A swing handle locks each tall switchboard door at mid-height; this rod locks its foot. Five doors per line-up make 1,000 a year.

Positions are from the handle's axis downward, and from the door's face rearward. Seen from the front, a 6 mm crank pin stands 19 left of the axis and 19 below it when locked. A quarter turn lifts it 38. The handle's 3 N m are shared equally with a second rod above.

A fixed T guide stands on the axis line, 920 down: neck 5 wide, head 8 wide, with a gap from 7.9 to 11.2 behind the face. The rod must hook on over the head, yet never come off in its stroke.

The floor frame's rim stands 25 to 27 behind the face. Its deck, 1,035 down, has a slot 23 wide, from 33 to 43 behind the face. Unlocked, the rod has to clear the deck. The door's foam seal is 6 thick free and 4 squeezed, and the rod should help to draw the door in.

The rod starts in the guide's plane, 8 behind the face, but has to end in a slot beyond the frame's rim. So it is a flat strip, 20 x 3, with a square step of 25.5 mm near its foot. It is laser cut from S355, bent and zinc plated.

The foot passes the deck and ends 22 below it. The 38 mm stroke lifts it 16 clear. Its last 16 mm are bent 6 rearward, so it finds the slot while the door still stands proud, and then bears on the slot's front edge. That is more than the seal's 2 mm, but with the guide alone the foot would be too limp to pull the door in. It would hang 115 below the guide, and yield at 3 x 210,000 x 45 / (115² x 1,016) = 2.1 N/mm. Over 2 mm that gives 4 N, where a foam seal takes tens.

So the door's designer is asked for a hook behind the straight foot: 3 mm plate lying level, 998 down, with its lip 36.7 behind the face. It reaches in from the hinge side over 15 of the foot's 20 mm, which keeps it off the frame's upright. It is screwed on once the rod hangs, as the bent tip can't pass it. The foot then overhangs by 37, and yields at 210,000 x 45 / (37² x 115 / 3 + 25.5 x 32²) = 120 N/mm, the step included. It stands 0.5 behind the slot's edge and 0.2 before the hook, and gives 0.42 under 50 N. With the guide's play of 0.1 it also tilts, by (0.2 + 0.1) x 37 / 78 = 0.14 at the deck. So against 50 N it draws the door in by 2 - 0.5 - 0.2 - 0.42 - 0.14 = 0.7 of the seal's 2 mm.

The hook needs the foot straight for 45 mm, to stay behind it through the stroke. A 45° joggle above that would run into the hole for the guide's head, so the step is square, and its bend starts 7 below that hole.

At the top, an arm reaches 19 sideways to the crank pin with a 6.3 hole, so that the strip itself runs on the axis line. The guide's neck runs in a slot 5.4 wide. An 8.4 hole for the head lies 10 mm beyond the stroke, where it serves only for hooking on.

Locking pushes with 3,000 / (2 x 19) = 79 N. Over 901 mm the strip buckles at π² x 210,000 x 45 / 901² = 115 N, so the margin is modest. With friction of 0.2, a pull of 50 N at the foot takes 50 x 0.62 = 31 N of the push at the bent tip, and 50 x 1.95 x 0.2 = 20 N at the hook and guide, 51 N in all.

CAD program (build123d, mm):

```python
"""Lower rod. Drops into the base's slot. Drawn locked and upside down: z runs down from the handle's axis, x to the left, y rearward from the door's face."""

import math
from build123d import *

HEIGHT = 2000
DRAFT = 1
RIM = 45  # height of the base and top frames
FRONT = 25
SPINDLE_RISE = 80
SPINDLE_Z = HEIGHT / 2 + SPINDLE_RISE
CRANK = 19  # locked, the crank pin lies this far to the left of the handle's axis and below it
ROD_Y, ROD = 8, (20, 3)  # behind the door's face; width and thickness
ROD_GUIDES = (160, 1840)
ROD_SLOT_Y = 10
ROD_KEYHOLE = 2 * CRANK + 10
ROD_BITE, ROD_RAMP = 6, (16, 6)  # the straight foot reaches so far below the deck's top; beyond it the tip is bent back, to this length and rise
CENTRE = ((0, 0),)


def sketch_plane(axis, at):
    return {"x": Plane.YZ.offset(at), "y": Plane.XZ.offset(-at), "z": Plane.XY.offset(at)}[axis]


def figure(axis, at, size, spots=CENTRE, r=0):
    """A sketch of circles (a diameter), rectangles (a pair) or polygons (a list), with corners of radius r."""
    with BuildSketch(sketch_plane(axis, at)) as sketch:
        with Locations(*spots):
            if isinstance(size, list):
                Polygon(*size, align=None)
            elif not isinstance(size, tuple):
                Circle(size / 2)
            elif r == min(size) / 2:
                SlotOverall(max(size), min(size), rotation=90 * (size[1] > size[0]))
            elif r:
                RectangleRounded(*size, r)
            else:
                Rectangle(*size)
        if r and isinstance(size, list):
            fillet(sketch.vertices(), r)
    return sketch.sketch


def raised(sketch, axis, span, mode=Mode.ADD, draft=0, r=0):
    """Extrudes a sketch along the axis over the span. With draft (degrees) it narrows toward the span's end."""
    way = Vector(*[(a == axis) * (span[1] - span[0]) for a in "xyz"])
    solids = [Solid.extrude(face, way) for face in sketch.faces()]
    if draft:
        root = Plane(sketch.faces()[0].center(), z_dir=way)
        solids = [solid.draft(solid.faces().sort_by(Axis(root.origin, way))[1:-1], root, draft) for solid in solids]
    if r:
        solids = [solid.fillet(r, [edge for edge in solid.edges() if abs((edge % 0).dot(way.normalized())) > 0.5]) for solid in solids]
    add(solids, mode=mode)


def pad(axis, span, size, spots=CENTRE, r=0, draft=0, mode=Mode.ADD):
    """Walls with a mould's draft keep their corner radius from end to end."""
    after = r if 0 < abs(draft) <= 2 * DRAFT and isinstance(size, tuple) and r < min(size) / 2 else 0
    raised(figure(axis, span[0], size, spots, r - after), axis, span, mode, draft, after)


def cut(axis, span, size, spots=CENTRE, r=0, draft=0):
    pad(axis, span, size, spots, r, draft, Mode.SUBTRACT)


def both(size, middle=0):
    return middle - size / 2, middle + size / 2


def folded(axis, span, line, t, inside=None):
    """Sheet or bar of thickness t that follows the middle line. The inside radius of its bends is t unless given, in heavy bar 1.5 t."""
    radius = (inside or (t if t < 6 else 1.5 * t)) + t / 2  # of the middle line
    points = [Vector(*p) for p in line]
    ways = [(b - a).normalized() for a, b in zip(points, points[1:])]
    lefts = [Vector(-w.Y, w.X) for w in ways]
    with BuildSketch(sketch_plane(axis, span[0])) as sketch:
        with BuildLine():
            for side in (t / 2, -t / 2):
                last = points[0] + lefts[0] * side
                for corner, a, b, left_a, left_b in zip(points[1:], ways, ways[1:], lefts, lefts[1:]):
                    setback = radius * math.tan(math.radians(a.get_angle(b)) / 2)
                    start, end = corner - a * setback + left_a * side, corner + b * setback + left_b * side
                    Line(last, start)
                    TangentArc(start, end, tangent=a)
                    last = end
                Line(last, points[-1] + lefts[-1] * side)
            for k in (0, -1):
                Line(points[k] + lefts[k] * t / 2, points[k] - lefts[k] * t / 2)
        make_face()
    raised(sketch.sketch, axis, span)


guide = SPINDLE_Z - ROD_GUIDES[0]
tip = SPINDLE_Z - RIM + ROD_BITE
tip_y = FRONT + ROD_SLOT_Y

wide, t = ROD
flat, y = (ROD_Y, ROD_Y + t), ROD_Y + t / 2
knee = tip - 54  # a square step; below it the foot is straight, so that the door's hook stays behind it through the stroke
with BuildPart() as part:
    folded("x", both(wide), [(y, 80), (y, knee), (tip_y, knee), (tip_y, tip), (tip_y + ROD_RAMP[1], tip + ROD_RAMP[0])], t, inside=2 * t)
    pad("y", flat, [(CRANK - 6.5, CRANK), (CRANK + 6.5, CRANK), (CRANK + 6.5, 60), (wide / 2, 80), (-wide / 2, 80), (CRANK - 6.5, 58)])
    pad("y", flat, 13, [(CRANK, CRANK)])
    cut("y", flat, 6.3, [(CRANK, CRANK)])
    cut("y", flat, (5.4, ROD_KEYHOLE + 6), [(0, guide + ROD_KEYHOLE / 2 - 1)], r=2.7)
    cut("y", flat, 8.4, [(0, guide + ROD_KEYHOLE)])  # keyhole, beyond the stroke

result = part.part
```
